Six 1.5 mm wires leave a servo motor through its side wall, and this bush must seal them to IP55 and hold the end of their protective sleeve, 7.8 mm outside with a 0.4 mm wall. From the wall's outer face and the notch's centre, the wall is about 2.9 mm thick and the notch 6.8 mm wide with a round end of 3.4 mm radius, from which each side leans out by 3 degrees; a flat housing face closes its open side 3.4 mm from the centre, where the notch is 7.2 mm wide. Three of the wires are gripped just inside by a cable tie with a strap 0.8 mm thick, which takes any pull and, lying against the bush's inner end, passes it on to the bush; 20,000 bushes are needed a year.

Squeezing does the sealing here, so the bush is moulded in NBR with its neck 0.3 mm larger than the notch all round. When the housing closes the notch, the rubber also shuts on the wires, whose holes are 1.5 mm like the wires themselves.

The holes lie in two rows of three. The rows are 2.3 mm apart, one wire plus one strap, so the tie can pass between them. Within a row the pitch is 1.9 mm, which leaves 0.4 mm of rubber between holes; that is thin, and the mould's pins must stay straight.

A 12 mm collar outside and a 9.4 mm wide lip inside keep the bush in the wall. The lip also carries the tie's pull, on about 1.2 mm of rubber at each side of the notch; how hard a pull it stands is still to be tried. The outer end is 10 mm across, with a socket 7.8 mm wide and 7 mm deep for the sleeve, which leaves 1.1 mm of rubber round it. The socket is no tighter than the sleeve, so the sleeve must be glued in.

The model, in build123d:

```python
"""Power bush."""

import math
from build123d import *

CORE_DRAFT = 3
NECK_W = 6.8
NECK_L = 2.9
BUSH_SQUEEZE = 0.3
POWER_WIRE_PITCH = 1.9
POWER_WIRE_OFF = 0.35
STRAP_T = 0.8
BUSH_LIP_W, BUSH_LIP_T, BUSH_COLLAR_D, BUSH_COLLAR_T, BUSH_NOSE_D, BUSH_L, BUSH_SOCKET = 9.4, 1.4, 12, 2, 10, 10, 7
SLEEVE_D = 7.8
POWER_WIRE_D = 1.5
POWER_ROW_PITCH = POWER_WIRE_D + STRAP_T  # the tie round the phase wires passes between the two rows


def tan(degrees):
    return math.tan(math.radians(degrees))


def polar(radius, angle):
    return radius * math.cos(math.radians(angle)), radius * math.sin(math.radians(angle))


POWER_WIRES = [(row * k * POWER_WIRE_PITCH, POWER_WIRE_OFF + row * POWER_ROW_PITCH / 2) for row in (1, -1) for k in (1, 0, -1)]
DOWN = (Align.CENTER, Align.CENTER, Align.MAX)


def shape_of(points, plane):
    """A sketch through points; a third number rounds that corner."""
    with BuildSketch(plane) as sketch:
        with BuildLine():
            Polyline(*[p[:2] for p in points], close=True)
        make_face()
        for x, y, radius in (p for p in points if len(p) > 2):
            fillet(sketch.vertices().sort_by_distance((x, y, 0))[0], radius)
    return sketch.sketch


def half_section(points):
    """Half a section, as (radius, z), to revolve about z."""
    return shape_of(points, Plane.XZ)


def notch_profile(plane, grow=0.0, beyond=0.0):
    """The U of a lead's notch and of its bush: round about the origin, open toward +y."""
    r, top = NECK_W / 2 + grow, NECK_W / 2 + beyond
    x, y = polar(r, -CORE_DRAFT)
    wide = x + (top - y) * tan(CORE_DRAFT)
    with BuildSketch(plane) as sketch:
        with BuildLine():
            ThreePointArc((-x, y), (0, -r), (x, y))
            Polyline((x, y), (wide, top), (-wide, top), (-x, y))
        make_face()
    return sketch.sketch


wire_d = POWER_WIRE_D
wires = POWER_WIRES

with BuildPart() as bush:
    revolve(half_section([(0, 0), (BUSH_COLLAR_D / 2, 0), (BUSH_COLLAR_D / 2, BUSH_COLLAR_T, 0.6), (BUSH_NOSE_D / 2 + 0.3, BUSH_COLLAR_T), (BUSH_NOSE_D / 2, BUSH_L, 0.5), (0, BUSH_L)]), Axis.Z)
    extrude(notch_profile(Plane.XY, BUSH_SQUEEZE, BUSH_SQUEEZE), amount=NECK_L, dir=(0, 0, -1))
    with BuildSketch(Plane.XY.offset(-NECK_L)):
        RectangleRounded(BUSH_LIP_W, NECK_W, 1)
    extrude(amount=-BUSH_LIP_T)
    with Locations((0, 0, BUSH_L)):
        Cylinder(SLEEVE_D / 2, BUSH_SOCKET, align=DOWN, mode=Mode.SUBTRACT)
    with Locations(*wires):
        Hole(wire_d / 2)

result = bush.part
```
